Pipette body that hangs on the index finger. Heights in mm above its lower face, offsets from the plunger axis.
- Counter: Ø17.3 top, pressed to a stop at 58 by 20 N; lug 7.7 wide towards the ejector, where its pinions reach offset 11.4; digits at 32 to 52 read from one side.
- Nut guide: Ø19.2 flange seats at 2; two Ø2 cross pins at 5, offset 6.7.
- Stop sleeve and its Ø15.2 spring land at 90, round a passing hexagon, 6.4 across corners; the Ø13.2 click spring pushes up at 88.
- Calibration nut: M17 × 0.75, from 104.5 to 111.5; its friction ring needs Ø17.2 at 113.
- Ejector pusher: blade 10 to 12 wide, offset 10 to 17, slides 10, landing at 97.9; Ø3.2 spring stands at 80, offset 11.8.
- Hook insert, 19.6 long, opposite the ejector; its barbed 3 × 2.2 peg, offset 21.5, catches at 114.5.
- Thumb 30 N, ejector 25 N, tip fitting 20 N.
- Ethanol wipes; 50,000 a year.

One body has to guide three mechanisms and hold their stops, so I mould it in PP, which ethanol does not attack.

Two long cores meet at a 2 mm web between 88 and 90 mm. The thumb's load, up to 30 N, lands on it. Below the web, seven ribs end at 58 mm and stop the counter, while the click spring stands inside them. The ribs leave one side free for a slot that takes the counter's lug.

The calibration thread ends at 110.5 mm. Above it a plain Ø17.2 bore, with a lead-in from Ø17.7, spares the friction ring from running on thread crests. The cross-pin holes are blind on the window side, so the pins go in from the rear and stop there.

The window flares by 1.3 mm a side, so the digits can be read at an angle. A pocket under the insert cores the hook, where solid PP would sink. The long bores taper by half a degree a side to release the cores.

The part in FreeCAD (millimetres):

```python
"""Handle."""

import FreeCAD as App
import Part
from FreeCAD import Vector
from math import cos, hypot, radians, sin, tan

DRAFT = 0.009  # half a degree a side
PLAY = 0.1
HANDLE_H = 121
FRONT_R = (11.4, 11.9)
HALF_W = (10.8, 11.2)
FLAT_X, BACK_X, FACET, EDGE_R = (-3.4, 4.2), 10, 2.3, 0.5
CREST_H, CREST_SLOPE, HOOK_KNEE_X, HOOK_R, HOOK_FALL = 116.2, 0.16, -25, 15.5, 57
HOOK_ROWS = [(-6.5, 9.1, 103.4, 102.2), (-9, 8.4, 107.8, 106), (-12, 7.9, 112.2, 109.2), (-16, 7.5, 115.7, 111.6),
             (-21, 7.1, 116.9, 112.6), (-25.5, 6.4, 115.3, 111.7), (-29.5, 5.4, 111.6, 108.8),
             (-32, 4.3, 108.2, 106.3), (-33.5, 2.8, 106.3, 105.4)]  # x, half width, level of the edge and of the belly
INSERT_X, INSERT_W, INSERT_T = (-9.6, -29.4), (5.2, 3.4), 1.6
PEG_X, PEG_L, PEG_W, PEG_END = -21.5, 3, 2.2, 112.8
PEG_CATCH = 1.7
PEG_BARB = 0.35
WINDOW_W, WINDOW_L, WINDOW_H, WINDOW_BEVEL = 6, 22.5, 41.2, 1.5
CHANNEL_H, CHANNEL_X, CHANNEL_W, CHANNEL_WALL = 97.9, (17, 18.7), (8.1, 8.4), 1.55
WAY_X, WAY_W = 10.75, 5.35  # the pusher's way at the lower face: its floor and half width
BORE_R, SLOT_W = 9.26, 4.2  # counter bore and half width of the pinion slot at the lower face
RIB_R, RIB_W = (7.2, 6.9), (1.2, 1.8)  # crest and width of the ribs above the counter, at their lower and upper ends
WEB_H, WEB_T, WEB_HOLE = 90, 2, 6.8
LUG_H, LUG_T, LUG_X, LUG_W, PILOT_D, PILOT_L = 80, 2.5, 13.4, 1.6, 2, 5  # seat of the ejector spring
SEAT_H, SEAT_R = 2, 9.7  # shoulder of the nut guide
DOWEL_D, DOWEL_L, DOWEL_H, DOWEL_X, DOWEL_END = 2, 16, 5, 6.7, 7.4  # its two pins, driven in from the rear
CAL_D = 17
CAL_THREAD_H = (102, 110.5)
CAL_BORE, CAL_MOUTH, CAL_LEAD_H = 17.2, 17.7, (114.1, 114.7)  # plain bore over the thread, and its lead-in
STOP_H = 28
COVER_T = 1.8
CUP_L = 28.2
CUP_H = STOP_H + COVER_T
COUNTER_TOP = CUP_H + CUP_L
EJECT_SPRING_X = LUG_X - LUG_W


def outline(points, radii):
    """A closed wire through the points, each corner rounded to its radius (0 leaves it sharp)."""
    corners = []
    for i, (p, r) in enumerate(zip(points, radii)):
        if r:
            back = (points[i - 1] - p).normalize()
            ahead = (points[(i + 1) % len(points)] - p).normalize()
            half = back.getAngle(ahead) / 2
            middle = p + (back + ahead).normalize() * (r / sin(half) - r)
            corners.append((p + back * (r / tan(half)), middle, p + ahead * (r / tan(half))))
        else:
            corners.append((p, None, p))
    edges = []
    for i, (start, middle, end) in enumerate(corners):
        edges.append(Part.LineSegment(corners[i - 1][2], start).toShape())
        if middle is not None:
            edges.append(Part.Arc(start, middle, end).toShape())
    return Part.Wire(edges)


def rectangle(length, width, corner=0):
    """A rectangle in XY, centred on the origin."""
    x, y = length / 2, width / 2
    return outline([Vector(-x, -y, 0), Vector(x, -y, 0), Vector(x, y, 0), Vector(-x, y, 0)], [corner] * 4)


def tapered(x, h, length, width, depth, taper, corner=0):
    """A rectangular prism from level h, narrowing by taper degrees a side along its depth."""
    inset = abs(depth) * tan(radians(taper))
    end = rectangle(length - 2 * inset, width - 2 * inset, corner - inset if corner else 0)
    return Part.makeLoft([rectangle(length, width, corner).translated(Vector(x, 0, h)),
                          end.translated(Vector(x, 0, h + depth))], True, True)


def side_prism(points, radii=None):
    """A prism across the whole handle, from the (x, z) points of its side view."""
    wire = outline([Vector(x, -40, z) for x, z in points], radii or [0] * len(points))
    return Part.Face(wire).extrude(Vector(0, 80, 0))


def turned(*points):
    """A solid of revolution about z, from (radius, height) points; a third number rounds that corner."""
    half = outline([Vector(p[0], 0, p[1]) for p in points], [p[2] if len(p) == 3 else 0 for p in points])
    return Part.Face(half).revolve(Vector(0, 0, 0), Vector(0, 0, 1), 360)


def bore_r(h):
    return BORE_R - DRAFT * h


def slot_w(h):
    return SLOT_W - DRAFT * h


def way_x(h):
    return WAY_X - DRAFT * h


def way_back(h):
    return CHANNEL_X[0] - CHANNEL_WALL + (CHANNEL_X[1] - CHANNEL_X[0]) * h / CHANNEL_H


def crest(x):
    return CREST_H - CREST_SLOPE * x


def channel_section(h, front, back, half_w, lean, corner, crown=0.0):
    """A section of the ejector channel or the pusher's way, narrowing by lean to its rounded back."""
    ridge = [(back + crown, 0, 0)] if crown else []
    points = [(front, -half_w, 0), (back, lean - half_w, corner), *ridge, (back, half_w - lean, corner), (front, half_w, 0)]
    return outline([Vector(x, y, h) for x, y, r in points], [r for x, y, r in points])


def under_crest(lift=0.0):
    """All that lies under the handle's top line, which runs on over the hook."""
    fall = radians(HOOK_FALL)
    rise = lift * hypot(1, CREST_SLOPE)  # lift is square to the line, rise is upright
    knee_x = HOOK_KNEE_X + (rise - lift / cos(fall)) / (tan(fall) + CREST_SLOPE)
    knee = (knee_x, crest(knee_x) + rise)
    foot = (knee[0] - 25, knee[1] - 25 * tan(fall))
    return side_prism([(foot[0], -30), (45, -30), (45, crest(45) + rise), knee, foot], [0, 0, 0, HOOK_R + lift, 0])


def insert_prism():
    (near, far), (wide, narrow) = INSERT_X, INSERT_W
    plan = outline([Vector(x, y, HANDLE_H + 2) for x, y in ((near, wide), (far, narrow), (far, -narrow), (near, -wide))], [3] * 4)
    return Part.Face(plan).extrude(Vector(0, 0, -15))


def handle_lower_room():
    """Counter bore with its seven stop ribs, the nut guide's shoulder and the pinion slot."""
    top, slot_top, rib_at = WEB_H - WEB_T, LUG_H - LUG_T, 8.5
    room = turned((0, 0), (SEAT_R, 0), (SEAT_R - 2 * DRAFT * SEAT_H, SEAT_H), (bore_r(SEAT_H), SEAT_H), (bore_r(top), top, 0.8), (0, top))
    rib = Part.makeLoft([rectangle(2 * (rib_at - r), width).translated(Vector(rib_at, 0, h))
                         for r, width, h in zip(RIB_R, RIB_W, (COUNTER_TOP, top))], True, True)
    room = room.cut([rib.rotated(Vector(0, 0, 0), Vector(0, 0, 1), 60 + 40 * i) for i in range(7)])
    sections = []
    for h in (0, slot_top):
        spread = 0.1 + DRAFT * (slot_top - h)
        x, w = WAY_X + spread, slot_w(h)
        lug_x, lug_w = LUG_X + spread, LUG_W + spread
        points = [(0, -w), (x, -w), (x, -lug_w), (lug_x, -lug_w), (lug_x, lug_w), (x, lug_w), (x, w), (0, w), (0, -w)]
        sections.append(Part.makePolygon([Vector(px, py, h) for px, py in points]))
    return room.fuse(Part.makeLoft(sections, True, True))


def dowel_holes():
    return [Part.makeCylinder(DOWEL_D / 2, 2 * DOWEL_L, Vector(x, -DOWEL_END, DOWEL_H), Vector(0, 1, 0))
            for x in (-DOWEL_X, DOWEL_X)]


def handle_upper_room():
    """Blow-out spring's well, the calibration thread, and the friction ring's bore with its lead-in."""
    well, (start, end) = CAL_D / 2 - 0.45, CAL_THREAD_H
    return turned((0, WEB_H - WEB_T), (WEB_HOLE / 2, WEB_H - WEB_T), (WEB_HOLE / 2, WEB_H), (well - 0.15, WEB_H, 0.3), (well, start),
                  (CAL_D / 2, start), (CAL_D / 2, end), (CAL_BORE / 2, end + PLAY), (CAL_BORE / 2 + DRAFT * (CAL_LEAD_H[0] - end), CAL_LEAD_H[0]),
                  (CAL_MOUTH / 2, CAL_LEAD_H[1]), (CAL_MOUTH / 2 + DRAFT * (HANDLE_H - CAL_LEAD_H[1]), HANDLE_H), (0, HANDLE_H))


def hook_room():
    """The hook's recess, pocket and peg hole."""
    recess = insert_prism().cut(under_crest(-INSERT_T / 2))
    pocket = tapered(-14.5, HANDLE_H, 7.6, 7.6, -12, 1, 1.5)  # coring under the insert
    pocket = pocket.cut(side_prism([(-24.5, 100), (-4.5, 100), (-4.5, 113.4 - 5), (-24.5, 113.4 + 5)]))
    peg = tapered(PEG_X, PEG_END + PEG_CATCH, PEG_L + 2 * PLAY, PEG_W + 2 * PLAY, 6, -1)
    return recess.fuse([pocket, peg])


def barb_pocket():
    """The opening in the hook's belly, in which the insert's barbs catch."""
    return tapered(PEG_X, PEG_END + PEG_CATCH, PEG_L + 2 * PEG_BARB + 0.8, PEG_W + 0.4, -6, -1)


def handle_way():
    """The pusher's way, and the open step above the channel."""
    way = Part.makeLoft([channel_section(h, way_x(h), way_back(h), WAY_W + DRAFT * h, 0.1, 1.7) for h in (0, CHANNEL_H)], True, True)
    step = side_prism([(way_x(CHANNEL_H), CHANNEL_H), (45, CHANNEL_H), (45, HANDLE_H), (way_x(HANDLE_H), HANDLE_H)])
    return way.fuse(step)


channel = Part.makeLoft([channel_section(h, BACK_X - 2, x - 0.15, w, 1.2, 2.5, crown=0.15)
                         for h, x, w in zip((0, CHANNEL_H), CHANNEL_X, CHANNEL_W)], True, True)
channel = channel.makeFillet(EDGE_R, [e for e in channel.Edges if e.CenterOfMass.x > BACK_X
                                      and abs(e.Vertexes[0].Z - e.Vertexes[-1].Z) < 0.01])

sections = []
for h, r, w in [(0, FRONT_R[0] - 0.4, HALF_W[0] - 0.4), *zip((0.6, HANDLE_H), FRONT_R, HALF_W)]:
    front = Part.Arc(Vector(FLAT_X[0], w, h), Vector(-r, 0, h), Vector(FLAT_X[0], -w, h)).toShape()
    points = [(FLAT_X[0], -w), (FLAT_X[1], -w), (BACK_X, FACET - w), (BACK_X, w - FACET), (FLAT_X[1], w), (FLAT_X[0], w)]
    sections.append(Part.Wire([front] + Part.makePolygon([Vector(x, y, h) for x, y in points]).Edges))
handle = Part.makeLoft(sections, True, True)

# finger hook
sections = []
for x, w, edge, belly in HOOK_ROWS:
    under = Part.Arc(Vector(x, -w, edge), Vector(x, 0, belly), Vector(x, w, edge)).toShape()
    points = [(w, edge), (w, HANDLE_H + 1), (-w, HANDLE_H + 1), (-w, edge)]
    sections.append(Part.Wire([under] + Part.makePolygon([Vector(x, y, z) for y, z in points]).Edges))
hook = Part.makeLoft(sections, True, False, False, 8)
handle = handle.fuse(hook).common(under_crest())

top = []
for f in handle.Faces:
    u0, u1, v0, v1 = f.ParameterRange
    if f.normalAt((u0 + u1) / 2, (v0 + v1) / 2).z > 0.3:
        top += f.Edges
handle = handle.makeFillet(EDGE_R, [e for e in top if abs(e.CenterOfMass.y) > 2])

handle = handle.fuse(channel).removeSplitter().cut(handle_way())
lug = Part.makeBox(LUG_X - BACK_X + 0.5, 2 * LUG_W, LUG_T, Vector(BACK_X - 0.5, -LUG_W, LUG_H - LUG_T))
# pilot of the ejector spring
pilot = turned((0, 0), (PILOT_D / 2, 0), (PILOT_D / 2 - 0.1, PILOT_L - 2), (0.5, PILOT_L), (0, PILOT_L))
handle = handle.fuse([lug, pilot.translated(Vector(EJECT_SPRING_X, 0, LUG_H))])
handle = handle.cut([handle_lower_room(), handle_upper_room(), hook_room(), barb_pocket(), *dowel_holes()])

# bevelled window
sections = []
for depth, flare in ((HALF_W[1], WINDOW_BEVEL), (HALF_W[1] - 1.7, 0), (7, -0.05)):
    section = rectangle(WINDOW_W + 2 * flare, WINDOW_L + 2 * flare, 0.4)
    sections.append(section.rotated(Vector(0, 0, 0), Vector(1, 0, 0), 90).translated(Vector(0, -depth, WINDOW_H)))
handle = handle.cut(Part.makeLoft(sections, True, True))

result = handle.removeSplitter()
Part.show(result)
```
